A servo motor's rotor has four ring magnets, 25 mm in the bore and together 70 mm long, magnetised with six poles, and needs a piece that carries them on the shaft and closes their magnetic circuit. The shaft offers two ground seats of 17 mm s6, each 12 mm long, at the two ends of that 70 mm length, and is thinner between them. The joint must carry 4.5 N m in both directions at about 120 °C, the magnets are glued on, and 500 pieces a year are needed.

The magnets' flux has to return behind them, so the piece is of steel, with a wall of 3.9 mm. A free-cutting grade is enough, since the loads are small, and it is turned and reamed from bar.

It has no key. An H7 bore on the s6 seats is at least 0.01 mm tight, which gives about 30 MPa. Over the 24 mm of seat that holds 0.12 × 30 × π × 17 × 24 × 8.5 mm = 39 N m before roughness takes its share, far above 4.5 N m. Heated to 300 °C, the sleeve slides on.

The outside is 24.85 mm, which leaves a glue line of 0.075 mm under the magnets. It is 70 mm long, like the row of magnets, and its edges are broken by 0.4 mm.

CAD program (CadQuery, mm):

```python
"""Rotor sleeve."""

import cadquery as cq

EDGE = 0.4
SHEET_T = 0.35
SHEETS = 200
STACK_L = round(SHEETS * SHEET_T, 2)
MAGNET_BORE = 25
BOND = 0.075
SLEEVE_BORE, SLEEVE_D = 17, MAGNET_BORE - 2 * BOND

# A ring from z = 0 with all four edges broken.
result = (
    cq.Workplane("XY")
    .circle(SLEEVE_D / 2)
    .circle(SLEEVE_BORE / 2)
    .extrude(STACK_L)
    .edges("%CIRCLE")
    .chamfer(EDGE)
)
```
